A robot's upper-arm roll shaft has to carry the elbow fork some way ahead of it. This part joins the two and takes them apart for service. Positions are along the roll axis from the shoulder centre.

- Roll shaft: a spigot of 35.96 mm diameter from 44 to 70 mm. Behind it the shaft is only 31 mm across, so there is no shoulder to stop against. The upper arm's cover, which does not turn with the shaft, ends at 43.5 mm.
- Fork: the same spigot from 91 mm to its shoulder at 108 mm, where the fork's root is round and 42 mm across. The outside should run on flush.
- Both spigots are tubes with a 30 mm bore and can be threaded wherever the joint needs it.
- A flat cable passes through the middle, and is threaded in before the joint is closed.
- Load: up to 8 N m bending at the shaft's end and 7 N m torque.
- Nothing may stand proud, since the operator's wires can snag there.
- Dry, dusty use; 40 a year.

A plain tube does this: 64 mm long, 42 mm outside and 36 mm inside. It is turned and bored from 6061 tube in one chucking, so that both ends are concentric and the fork runs true with the shaft.

Stress is no issue. The section modulus is about 3,350 mm³, so 8 N m gives 2.4 MPa, and a few times that beside the screw holes. The 3 mm wall is used by the screws: a countersunk M3 head goes 2 mm deep and leaves 1 mm of straight hole under it. A 2 mm wall would be cut to a knife edge.

Each end has four M3 screws round the tube, at 64 and 103 mm from the shoulder centre. Under 7 N m each takes 7 / 0.018 / 4 = 97 N across, where neck and spigot meet. The spigots carry the bending. All heads lie below the surface. On the shaft, which has no shoulder, their cones also place the neck lengthwise.

Both ends of the bore have a 0.3 mm chamfer to start them over the close-fitting spigots.

The model, in FreeCAD:

```python
"""Elbow neck."""

import FreeCAD as App
import Part
from FreeCAD import Vector

CLEAR = {1.6: 1.8, 2: 2.4, 2.5: 2.9, 3: 3.4, 4: 4.5, 5: 5.5, 6: 6.6}
SUNK_HEAD = 2.24  # ISO 10642: head over thread diameter
LEAD_IN = 0.3
NECK_X = (44, 108)
NECK_D = 42
NECK_BORE = 36
NECK_SCREW_X = (64, 103)
X = Vector(1, 0, 0)


def around(angle):
    return App.Placement(Vector(0, 0, 0), App.Rotation(X, angle))


def at(point):
    """A place on a face: its z points out of the metal."""
    return App.Placement(Vector(*point), App.Rotation(X, -90))


def countersunk(part, places, size, depth, above=0):
    head, hole = SUNK_HEAD * size / 2, CLEAR[size] / 2
    sink = Part.makeCone(hole, head + above, head + above - hole, Vector(0, 0, hole - head))
    shank = Part.makeCylinder(hole, depth + hole - head, Vector(0, 0, -depth))
    tool = sink.fuse(shank)
    for place in places:
        part = part.cut(tool.transformed(place.toMatrix()))
    return part


NECK_SCREWS = [[around(first + 90 * k) * at((x, NECK_D / 2 - 0.3, 0)) for k in range(4)] for x, first in zip(NECK_SCREW_X, (45, 0))]

(start, end), outer, inner = NECK_X, NECK_D / 2, NECK_BORE / 2
neck = Part.makeCylinder(outer, end - start, Vector(start, 0, 0), X)
neck = neck.cut(Part.makeCylinder(inner, end - start, Vector(start, 0, 0), X))

# Lead-ins on both rims at the start and on the bore at the end
rims = [
    e for e in neck.Edges
    if isinstance(e.Curve, Part.Circle)
    and (abs(e.CenterOfMass.x - start) < 1e-3 or abs(e.Curve.Radius - inner) < 1e-3)
]
neck = neck.makeChamfer(LEAD_IN, rims)
neck = countersunk(neck, NECK_SCREWS[0] + NECK_SCREWS[1], 3, 4, 0.5)

result = neck
Part.show(result)
```
